Three of these close on a laboratory vessel, 120° apart, and each has to stay parallel to the gripper's axis. Two links, 20 wide at the first pin and 15 at the second, carry it on 4 mm pins that are fixed in the finger. The second pin lies 21 further out than the first and 28 back. The links' rounded ends have radii of 5 at the first pin and 6 at the second. The first link also has two side walls, 20 over both, which pass either side of the second link as the gripper closes. The first pin travels between 56.8 and 14.5 from the axis. Vessels from 10 to 80 across must be held between rubber pads, 2 thick, which press with up to 94 N about 20 ahead of the first pin. A year's production takes 150, and spills are wiped off.

To take 10 to 80 mm, the pad's face must lie between 9.5 and 16.8 inside the first pin. I put the jaw's face at 9.4, so with its pad the face is at 11.4, and the three grip from 6 to 91.

Closed, the jaws stand 5.1 from the axis, where neighbours meet at a half width of 8.8. The body is 28 wide and would collide, so the jaw is cut down to 14. Its face is 18 long.

The body is milled from a 6061-T6 block: both sides, then a slot of 20.2 for the links. This leaves cheeks of 3.9, in which the pins are pressed. The slot ends 7 ahead of the first pin, 2 clear of the link's end. The load bends the jaw with only about 0.5 MPa and the cheeks with 2, so the fits set its size.

Ahead of the slot the finger is solid. A 4 mm hole across it, 17 ahead of the first pin, would take no other part, and a cloth wouldn't reach the spills that it held.

The model, in CadQuery:

```python
"""Finger."""

import cadquery as cq

TIGHT = 0.02
PALM_D = 94
OUTER_PIVOT = (55, 42)
INNER_PIVOT = (34, 70)
LINK_W = 20
PIN_D = 4
LINK_PLAY = 0.2
FINGER_W = 28
FINGER_CHEEK = 5.5
FINGER_SLOT = 7
JAW_W = 14
JAW_FACE = 9.4
JAW_FROM = 11
JAW_TO = 29

KNUCKLE = (OUTER_PIVOT[0] - INNER_PIVOT[0], OUTER_PIVOT[1] - INNER_PIVOT[1])  # from the inner pin to the outer
FINGER_PINS = (
    cq.Workplane("XZ")
    .pushPoints([(0, 0), KNUCKLE])
    .circle((PIN_D - TIGHT) / 2)
    .extrude(FINGER_W, both=True)
)
SLOT_W = LINK_W + LINK_PLAY

(knuckle_r, knuckle_z), cheek = KNUCKLE, FINGER_CHEEK
side = [
    (-cheek, -4),
    (knuckle_r - 6, knuckle_z - 7),
    (knuckle_r + 7, knuckle_z - 7),
    (knuckle_r + 7, knuckle_z + 12),
    (14, 14),
    (0, JAW_TO),
    (-JAW_FACE, JAW_TO),
    (-JAW_FACE, JAW_FROM),
    (-cheek, JAW_FROM - 4),
]
finger = (
    cq.Workplane("XZ")
    .polyline(side)
    .close()
    .extrude(FINGER_W / 2, both=True)
    .edges(cq.selectors.NearestToPointSelector((-cheek, 0, JAW_FROM - 4)))
    .fillet(7)
    .edges("|Y")
    .filter(lambda e: e.Center().x > -cheek / 2 or e.Center().z < 0)
    .fillet(2)
)

# the jaw is narrow, so that the three close on a thin tube
jaw_sides = (
    cq.Workplane("XY", origin=(-PALM_D, 0, 0))
    .rarray(1, FINGER_W, 1, 2)
    .box(PALM_D - cheek, FINGER_W - JAW_W, JAW_TO, centered=(False, True, False))
)
slot = cq.Workplane("XY", origin=(0, 0, -PALM_D)).box(
    2 * PALM_D, SLOT_W, PALM_D + FINGER_SLOT, centered=(True, True, False)
)

result = finger.cut(jaw_sides).cut(slot).cut(FINGER_PINS)
```
